- Top panel of a firefighting robot's nose. It closes the room round the water cannon's base.
- Datum: middle of the front upper edge. u runs across to the robot's left, v aft up the deck, which rises 16 in 100. Sizes in mm.
- Side cheeks are welded along (±335, 0) to (±575, 380) to (±539, 394).
- The cannon's raised plinth is welded on top. Its foot reaches u = ±170 at v = 106 and ±153 at v = 410; the cannon passes up inside it.
- The bumper's upright face lies behind the front edge, with M8 nuts at u = ±296, 46 below the datum.
- The hood's flange lies underneath, with M8 threads below it at (±250, 440). The hood's front rises at v = 486.
- Body pillars stand aft of v = 328 between u = ±305 and ±474. From there their sides slant back to ±535 at v = 394.
- A hand must reach the emergency handwheel through a 120 mm rubber plug at (−230, 338).
- Spray and heat; no load from the jet. 40 a year.

The deck covers and joins; it carries no jet load. I make it from 3 mm DC01, laser-cut and folded once, so it needs no die. Bare DC01 would rust in the spray, so it is painted once the nose is welded.

The fold turns a 90 mm lip down over the bumper. Because the deck slopes, the bend is 81° and the lip hangs upright. Two 9 mm holes in it meet the bumper's nuts.

The middle is cut out 280 mm wide from v = 127. The plinth's foot then overlaps the sheet by about 20 mm in front and by 30 mm at each side, narrowing to 13 mm aft, enough for a weld.

Aft, the sheet stops at v = 324 in front of the pillars. Two tongues run on between them to v = 481, 5 mm short of the hood, and carry the other two 9 mm screw holes.

The 120 mm hole takes the plug directly. The side edges stay plain, for the cheeks are butted and welded there.

The model, in FreeCAD:

```python
"""Nose deck. The origin is its front upper corner at u = 335, not the datum; x runs along u, y level aft, z upright."""

import math

import FreeCAD as App
import Part
from FreeCAD import Vector

X = Vector(1, 0, 0)
BOTH = (1, -1)
CLEAR = {3: 3.4, 4: 4.5, 5: 5.5, 6: 6.6, 8: 9, 10: 11, 12: 13.5, 16: 17.5}


def doubled(half):
    """An outline from its half on +x."""
    return [*half, *[(-p[0], *p[1:]) for p in reversed(half)]]


SKIN = 3
WALL_X, SHELL_X = 535, 575  # the black hood, the red shells over it
NOSE_Y, NOSE_X, NOSE_Z, DECK_RISE = -1005, 335, 590, 0.16
NOSE_CORNER_Y = -630
RIB_X = 305


def deck_z(y):
    return NOSE_Z + DECK_RISE * (y - NOSE_Y)


def on_deck(x, y):
    return Vector(x, y, deck_z(y))


DECK_UP = Vector(0, -DECK_RISE, 1).normalize()
DECK_AFT = Vector(0, 1, DECK_RISE).normalize()
NOSE_OUT = Vector(0, -1, 0)
NOSE_BOTTOM_Z = 500
PLINTH_TOP_X = 146
PLINTH_Y = -900
LEDGE_X = WALL_X + SKIN + 1
LEDGE_Y = -616
NOSE_SCREWS, DECK_SCREWS = [(s * 296, 544) for s in BOTH], [(s * 250, 440) for s in BOTH]
HAND_HOLE, HAND_HOLE_D = (-230, 338), 120  # to the swivel's handwheel

# How far the flats end short of the sharp edge between deck and nose
RADIUS = SKIN
setback = (RADIUS + SKIN) * math.tan(DECK_UP.getAngle(NOSE_OUT) / 2)

# The deck, its front edge set back along the slanted sides
front_y = NOSE_Y + setback * DECK_AFT.y
front_x = NOSE_X + (front_y - NOSE_Y) * (SHELL_X - NOSE_X) / (NOSE_CORNER_Y - NOSE_Y)
outline = doubled([(front_x, front_y), (SHELL_X, NOSE_CORNER_Y), (LEDGE_X, LEDGE_Y), (476, -685), (RIB_X - 2, -685), (RIB_X - 2, -530), (PLINTH_TOP_X - 6, -530), (PLINTH_TOP_X - 6, PLINTH_Y + 20)])
corners = [on_deck(*p) for p in outline]
deck = Part.Face(Part.makePolygon(corners + corners[:1])).extrude(DECK_UP * -SKIN)

# The nose, upright below the bend
nose = Part.makeBox(2 * NOSE_X, SKIN, NOSE_Z - setback - NOSE_BOTTOM_Z, Vector(-NOSE_X, NOSE_Y, NOSE_BOTTOM_Z))

# The section of the bend, along its line
centre = on_deck(-NOSE_X, front_y) - DECK_UP * (RADIUS + SKIN)
rays = [DECK_UP, (DECK_UP + NOSE_OUT).normalize(), NOSE_OUT]
inner, outer = ([centre + ray * r for ray in rays] for r in (RADIUS, RADIUS + SKIN))
section = Part.Wire([
    Part.Arc(*inner).toShape(),
    Part.LineSegment(inner[2], outer[2]).toShape(),
    Part.Arc(*outer[::-1]).toShape(),
    Part.LineSegment(outer[0], inner[0]).toShape(),
])
bend = Part.Face(section).extrude(X * (2 * NOSE_X))

sheet = deck.multiFuse([bend, nose]).removeSplitter()


def hole(point, d, axis):
    return Part.makeCylinder(d / 2, 2 * (SKIN + 1), point - axis * (SKIN + 1), axis)


def deck_point(x, y):
    """x across, y up the slope from the nose."""
    return Vector(x, NOSE_Y, NOSE_Z) + DECK_AFT * y


holes = [hole(Vector(x, NOSE_Y, z), CLEAR[8], NOSE_OUT) for x, z in NOSE_SCREWS]
holes += [hole(deck_point(*c), CLEAR[8], DECK_UP) for c in DECK_SCREWS]
holes.append(hole(deck_point(*HAND_HOLE), HAND_HOLE_D, DECK_UP))

result = sheet.cut(holes).translated(Vector(-NOSE_X, -NOSE_Y, -NOSE_Z))
Part.show(result)
```
